A gripper driven by living muscles, under culture medium, picks up a small flat frame and later puts it back. I need the rest that the frame waits in. It sits loose on a level stage, which drops 4.5 mm to leave the frame hanging in the gripper.

The frame is 1.0 mm thick, 13.2 mm tall and 7.5 mm wide, narrowing to 2.5 mm at its bottom edge. It weighs about 70 mg in air. It must stand unaided, leaning no more than 12°, with its bottom edge 1.5 to 2 mm above the stage. When it comes back it may be 0.5 mm off in the direction of its thickness, and somewhat twisted. The stage offers 20 × 20 mm. Twenty a year will do.

A slot holds a flat frame without any moving part. Its depth is a compromise: deep enough to limit the lean, yet shallow enough to clear when the stage drops 4.5 mm. I choose 3.4 mm, which leaves 1.1 mm of clearance.

The slot is 1.5 mm wide for a 1.0 mm frame. The frame leans against the lip's lower edge, 2.8 mm above the slot's floor, at about 10.5°. Lead-ins of 0.5 × 0.6 mm on both lips open the mouth to 2.5 mm, so a frame that returns 0.5 mm off still finds its way in.

The block is 15.5 × 15 × 5 mm, which leaves 1.6 mm under the slot. It weighs about 1.3 g against the frame's 0.07 g, so the frame won't tip it. The slot runs right through, so medium and bubbles can leave at the ends. It is printed in resin on its foot, slot up, with its upright and top edges rounded to 0.4 mm. Bare resin can leach into the medium and poison the muscles, so before use the block is washed, fully cured and sealed all over with 2 µm of vapour-deposited parylene. That narrows the slot by only 0.004 mm, so the program draws the block without it.

CAD program (CadQuery, mm):

```python
"""Stand."""

import cadquery as cq

# Light-cured resin, sealed all over with 2 um of vapour-deposited parylene, which is not drawn
STAND_L, STAND_W, STAND_EDGE_R = 15.5, 15.0, 0.4
STAND_H = 5.0
SLOT_W, SLOT_DEPTH = 1.5, 3.4
LIP_W, LIP_H = 0.5, 0.6  # lead-in on both lips of the slot

slot = (
    cq.Workplane("XZ")
    .polyline([
        (-SLOT_W / 2, STAND_H - SLOT_DEPTH),
        (SLOT_W / 2, STAND_H - SLOT_DEPTH),
        (SLOT_W / 2, STAND_H - LIP_H),
        (SLOT_W / 2 + LIP_W, STAND_H),
        (-SLOT_W / 2 - LIP_W, STAND_H),
        (-SLOT_W / 2, STAND_H - LIP_H),
    ])
    .close()
    .extrude(STAND_W, both=True)
)

stand = (
    cq.Workplane("XY")
    .box(STAND_L, STAND_W, STAND_H, centered=(True, True, False))
    .edges("|Z or >Z")
    .fillet(STAND_EDGE_R)
    .cut(slot)
)

result = stand
```
